- Joins the two sides of a stacker's fixed outer mast near the top, and takes the pull of the lifting chains.
- Datum: centre line; X 0 at the front edges of the mast's cheek plates; z 0 at the top of the chain anchor shelf, which hangs below this part.
- Cheeks: 10 thick, y ±350 to ±360, reaching up to z 120.
- Shelf: bolted from below through four 11 holes at X 10, y ±40 and ±115.
- Two U bolts, M8, steady the lift cylinders. Their legs pass at z 13, y ±136 and ±194, with nuts in front.
- The moving inner mast fills the space behind X −8; a clear guard stands at X 21, with a 20 mm window round each U bolt nut.
- Chains push the shelf up against this part with 7.5 kN each, at X −20, y ±95.
- Quantity: 150 a year.

The inner mast moves behind, so the tie can only cross in front, in the 21 mm before the guard. A laser-cut S355 plate of 20 mm uses that room. It is 720 wide, reaches the cheeks' outer faces and is welded to their front edges.

Its depth of 120 matches the cheeks' top. Each chain's 7.5 kN acts 260 mm inside its cheek and bends the plate with 1.95 kN·m. At the tapped holes, where the lower edge is weakest, that gives about 56 MPa.

The shelf's four M10 threads are blind, 18 deep, and run up into the lower edge. The chains press the shelf against that edge, so the screws only resist its tilting. The U bolts pass through 9 mm holes. All holes are drilled in a jig.

The model, in CadQuery:

```python
"""Top tie. Drawn in the stacker's coordinates: the brief's X 0 is x 193 here, and its z 0 is z 1850."""

import cadquery as cq

SIDES = (-1, 1)
MAST_HALF = 350
MAST_TOP = 2080
TIE_X, TOP_TIE_Z, TOP_TIE_T = 193, (MAST_TOP - 230, MAST_TOP - 110), 20
CHEEK_T = 10
RAM_AT = (142, 165)
ANCHOR_SHELF_HOLES = (-115, -40, 40, 115)
U_BOLT_Z, U_BOLT_SPAN = TOP_TIE_Z[0] + 13, 58
PITCH = {3: 0.5, 4: 0.7, 5: 0.8, 6: 1, 8: 1.25, 10: 1.5, 12: 1.75, 16: 2, 20: 2.5}
CLEAR = {3: 3.4, 4: 4.5, 5: 5.5, 6: 6.6, 8: 9, 10: 11, 12: 13.5, 16: 17.5}


def across(x):
    """Sketch in (y, z)."""
    return cq.Workplane("YZ", origin=(x, 0, 0))


def holes(d, plane, points, depth):
    return plane.pushPoints(points).circle(d / 2).extrude(depth)


def tapped(d, plane, points, depth):
    """Blind threads, with the core drilled three pitches deeper."""
    return holes(d, plane, points, depth).union(
        holes(d - PITCH[d], plane, points, depth + 3 * PITCH[d])
    )


RAM_PLACES = [(RAM_AT[0], s * RAM_AT[1]) for s in SIDES]
TOP_TIE_X, TIE_HALF = TIE_X + TOP_TIE_T / 2, MAST_HALF + CHEEK_T
U_BOLT_HOLES = [(y + s * U_BOLT_SPAN / 2, U_BOLT_Z) for _, y in RAM_PLACES for s in SIDES]

underside = cq.Workplane("XY", origin=(TOP_TIE_X, 0, TOP_TIE_Z[0]))

result = (
    across(TIE_X)
    .center(0, sum(TOP_TIE_Z) / 2)
    .rect(2 * TIE_HALF, TOP_TIE_Z[1] - TOP_TIE_Z[0])
    .extrude(TOP_TIE_T)
    .cut(holes(CLEAR[8], across(TIE_X), U_BOLT_HOLES, TOP_TIE_T))
    .cut(tapped(10, underside, [(0, y) for y in ANCHOR_SHELF_HOLES], 18))
)
```
